- Carries one main cylinder of a plate shear on top of the welded frame; one at each end, 120 a year.
- Datum: the cylinder's upright axis. The front panel's back face is 185 mm in front, and the side plate's inner face 255 mm outboard.
- Underneath, a 60 mm gusset runs front to back, its inboard face 215 mm from the axis. A cross rib lies from 175 to 285 mm behind the axis.
- The cylinder's flange, 43 mm thick, lies on top. Eight M20 × 90 screws hold it, at (±57, ±155) and (±118, ±102) mm, across by front-to-back.
- The cylinder's gland head, 198 mm across, reaches 25 mm down into the seat and must be centred. The rod's end, 190 mm across its corners, goes right through at assembly.
- Load: up to 330 kN upward, pulling on the screws, once in each cut.
- Left and right ends are mirror images of each other.

The cut tries to lift the cylinder off, so the load enters through eight threads, about 41 kN each. A 60 mm S235 plate lets each screw engage for 47 mm and welds to the panel, side plate, gusset and rib around it.

The plate measures 470 × 460 mm. It fills the space from gusset to side plate, starts at the front panel and ends 10 mm short of the rib's rear face. The 198 mm bore centres the gland head, so the cylinder needs no dowels.

It is flame cut from thicker plate and welded in. Only then is its top milled, the bore cut and the threads tapped, so welding distortion cannot tilt or shift the cylinder. The threads go right through and their pattern is symmetrical, so the same piece, turned over, serves the other end.

CAD program (CadQuery, mm):

```python
"""Cylinder seat. Turned over, it serves the other side."""

import cadquery as cq

SIDES = (-1, 1)  # left, right


def corners(a, b, centre=(0, 0)):
    """The four places at plus and minus a and b from a centre."""
    return [(centre[0] + i * a, centre[1] + j * b) for i in SIDES for j in SIDES]


OUTER = 1500
SIDE_T = 50
INNER = OUTER - SIDE_T
PANEL_FRONT = -145
PANEL_T = 45
PANEL_BACK = PANEL_FRONT + PANEL_T
SEAT_T = 60
SEAT_IN = 980
SEAT_BACK = 360
ROD_X = 1195
ROD_Y = 85
FLANGE_SCREWS = corners(57, 155) + corners(118, 102)
GLAND_D = 198

seat = (
    cq.Workplane("XY", origin=(SEAT_IN - ROD_X, PANEL_BACK - ROD_Y, 0))
    .box(INNER - SEAT_IN, SEAT_BACK - PANEL_BACK, SEAT_T, centered=(False, False, True))
    .faces(">Z")
    .workplane(origin=(0, 0, 0))
    .hole(GLAND_D)
    .pushPoints(FLANGE_SCREWS)
    .hole(20)  # Tapped holes, plain at the thread's diameter
)

result = seat
```
